Each free-running wheel of a small tracked robot needs a middle piece that joins two toothed discs to a steel axle. Take the wheel's middle plane as datum, with outward positive. The discs bear at +1.75 and −1.75 mm; each has a 9 mm square socket, its corners in line with two M4 screws 12.7 mm from the axis. The axle is 4 mm across, 3.5 mm over a flat, comes from the inside, and ends at +2 mm with its last 6 mm knurled; it must stay fixed in the piece. A stationary bearing face stands at −14 mm (at the nose wheels it stands at −17 mm, with a loose 3 mm spacer before it), and the wheel should run against it with about 0.2 mm of play. The track loads the wheel with up to 25 N in the middle plane. The builder joins the axle in a small vice. Robots built in a year take 12,000.

The axle's grip should lie under the load, so the tight seat runs from −4.3 to +2.2 mm, across the middle plane. It is a D of 3.9 mm, 0.1 mm under the axle, and the knurl bites into it. Ahead of it, 9.5 mm of bore with 0.15 mm of play and a flared mouth holds the axle straight before the press begins; a builder with a vice needs that.

A neck 7.8 mm across passes the inner disc's socket and ends at −13.8 mm, which leaves the 0.2 mm of play. Acetal has the give for a press fit.

Between the discs lies a lozenge 3.5 mm thick, just large enough to surround both screws. Square spigots of 8.85 mm centre the discs. The piece is moulded, parted in the middle of the plate, with the bores formed by pins from both sides.

The part in FreeCAD (millimetres):

```python
"""Wheel hub. For road and nose wheels: a neck toward the frame, and a seat into which the axle is pressed."""

import math
import FreeCAD as App
import Part
from FreeCAD import Vector

GRID = 9
HOLE = 4.2
STRIP_T = 3.5
DRAFT = 1
CORE_DRAFT = 0.6
BEAM_HOLES = 14
SPLICE_T = 3
RAIL_IN = BEAM_HOLES * GRID / 2
RAIL_OUT = RAIL_IN + STRIP_T
WIDTH = 205
TRACK_W = 36
TRACK_X = (WIDTH - TRACK_W) / 2
HUB_T = 3.5
BOSS_TOP = 6.25
BOLT_R = GRID * math.sqrt(2)
HUB_WAIST = 15
HUB_END_R = 4
HUB_SPIGOT = (8.85, 1.5)
HUB_BOSS_D = 7
HUB_NECK_D = 7.8
HUB_SLIP = (0.15, 9.5)  # play and depth of the neck's bore, which guides the axle in
HUB_SEAT = (0.1, 6.5)  # interference and length of the seat behind it, for the axle's knurl
HUB_MOUTH = (2, 10)  # length and angle of the lead-in
HUB_RELIEF = 0.3  # the bore beyond the seat
SHAFT_D = 4
SHAFT_FLAT = 3.5
PLUG_FLANGE = (9.6, 1)  # width and thickness of the bearing's flange, whose face the wheel runs against
END_PLAY = 0.2  # at each end
NECK_X = RAIL_OUT + SPLICE_T + PLUG_FLANGE[1] + END_PLAY


def polar(radius, angle):
    return Vector(radius * math.cos(math.radians(angle)), radius * math.sin(math.radians(angle)), 0)


def flatted(diameter, over_flat, z):
    """The section of a D shaft, its flat toward +y."""
    r = diameter / 2
    y = over_flat - r
    x = math.sqrt(r**2 - y**2)
    left, right = Vector(-x, y, z), Vector(x, y, z)
    arc = Part.Arc(left, Vector(0, -r, z), right).toShape()
    return Part.Wire([arc, Part.LineSegment(right, left).toShape()])


HUB_NECK = TRACK_X - NECK_X
HUB_SEAT_END = HUB_SLIP[1] + HUB_SEAT[1] - HUB_NECK
SPIGOT_TOP = HUB_T / 2 + HUB_SPIGOT[1]


def hub_blank():
    """A lozenge between the discs, with a square spigot for each and a boss outside."""
    lean = math.degrees(math.acos((HUB_WAIST / 2 - HUB_END_R) / BOLT_R))
    a, b = polar(HUB_WAIST / 2, lean), polar(HUB_END_R, lean) + Vector(BOLT_R, 0, 0)
    end = BOLT_R + HUB_END_R
    outline = Part.Wire([
        Part.Arc(Vector(b.x, -b.y, 0), Vector(end, 0, 0), b).toShape(),
        Part.LineSegment(b, a).toShape(),
        Part.Arc(a, Vector(0, HUB_WAIST / 2, 0), Vector(-a.x, a.y, 0)).toShape(),
        Part.LineSegment(Vector(-a.x, a.y, 0), Vector(-b.x, b.y, 0)).toShape(),
        Part.Arc(Vector(-b.x, b.y, 0), Vector(-end, 0, 0), Vector(-b.x, -b.y, 0)).toShape(),
        Part.LineSegment(Vector(-b.x, -b.y, 0), Vector(-a.x, -a.y, 0)).toShape(),
        Part.Arc(Vector(-a.x, -a.y, 0), Vector(0, -HUB_WAIST / 2, 0), Vector(a.x, -a.y, 0)).toShape(),
        Part.LineSegment(Vector(a.x, -a.y, 0), Vector(b.x, -b.y, 0)).toShape(),
    ])
    outline.translate(Vector(0, 0, -HUB_T / 2))
    lozenge = Part.Face(outline).extrude(Vector(0, 0, HUB_T))

    side = HUB_SPIGOT[0]
    spigot = Part.makeBox(side, side, 2 * SPIGOT_TOP, Vector(-side / 2, -side / 2, -SPIGOT_TOP))
    spigot = spigot.makeFillet(0.5, [e for e in spigot.Edges if abs(e.CenterOfMass.z) < 1e-3])
    rims = [e for e in spigot.Edges if abs(abs(e.CenterOfMass.z) - SPIGOT_TOP) < 1e-3]
    spigot = spigot.makeChamfer(0.3, rims)
    spigot.rotate(Vector(0, 0, 0), Vector(0, 0, 1), 45)

    boss_h = BOSS_TOP - SPIGOT_TOP
    boss = Part.makeCylinder(HUB_BOSS_D / 2, boss_h, Vector(0, 0, SPIGOT_TOP))
    key_r = 1.6 / 2
    key_end = HUB_BOSS_D / 2 + 3.4 / 2
    key_x = key_end - key_r
    low, high = Vector(key_x, -key_r, SPIGOT_TOP), Vector(key_x, key_r, SPIGOT_TOP)
    sides = Part.makePolygon([high, Vector(HUB_BOSS_D / 4, key_r, SPIGOT_TOP), Vector(HUB_BOSS_D / 4, -key_r, SPIGOT_TOP), low])
    tip = Part.Arc(low, Vector(key_end, 0, SPIGOT_TOP), high).toShape()
    key = Part.Face(Part.Wire(sides.Edges + [tip])).extrude(Vector(0, 0, boss_h))

    blank = lozenge.fuse(spigot).removeSplitter()
    blank = blank.fuse(boss.fuse(key).removeSplitter()).removeSplitter()
    for x in (-BOLT_R, BOLT_R):
        blank = blank.cut(Part.makeCylinder(HOLE / 2, 2 * HUB_T, Vector(x, 0, -HUB_T)))
    return blank


neck_h = HUB_NECK - SPIGOT_TOP
neck_r = HUB_NECK_D / 2
neck_tip_r = neck_r - neck_h * math.tan(math.radians(DRAFT))
hub = hub_blank().fuse(Part.makeCone(neck_tip_r, neck_r, neck_h, Vector(0, 0, -HUB_NECK))).removeSplitter()

# for a 4 mm D shaft, 3.5 over the flat
slip_d, slip_flat = SHAFT_D + HUB_SLIP[0], SHAFT_FLAT + HUB_SLIP[0]
slip = flatted(slip_d, slip_flat, HUB_MOUTH[0] - HUB_NECK)
hub = hub.cut(Part.Face(slip).extrude(Vector(0, 0, HUB_SLIP[1] - HUB_MOUTH[0])))
flare = 2 * HUB_MOUTH[0] * math.tan(math.radians(HUB_MOUTH[1]))
mouth = flatted(slip_d + flare, slip_flat + flare, -HUB_NECK)
hub = hub.cut(Part.makeLoft([slip, mouth], True, True))

seat = flatted(SHAFT_D - HUB_SEAT[0], SHAFT_FLAT - HUB_SEAT[0] / 2, HUB_SEAT_END)
hub = hub.cut(Part.Face(seat).extrude(Vector(0, 0, -HUB_SEAT[1])))

relief_d, relief_flat = SHAFT_D + HUB_RELIEF, SHAFT_FLAT + HUB_RELIEF
flare = 2 * (BOSS_TOP - HUB_SEAT_END) * math.tan(math.radians(CORE_DRAFT))
relief = [flatted(relief_d, relief_flat, HUB_SEAT_END), flatted(relief_d + flare, relief_flat + flare, BOSS_TOP)]
hub = hub.cut(Part.makeLoft(relief, True, True))

result = hub.removeSplitter()
Part.show(result)
```
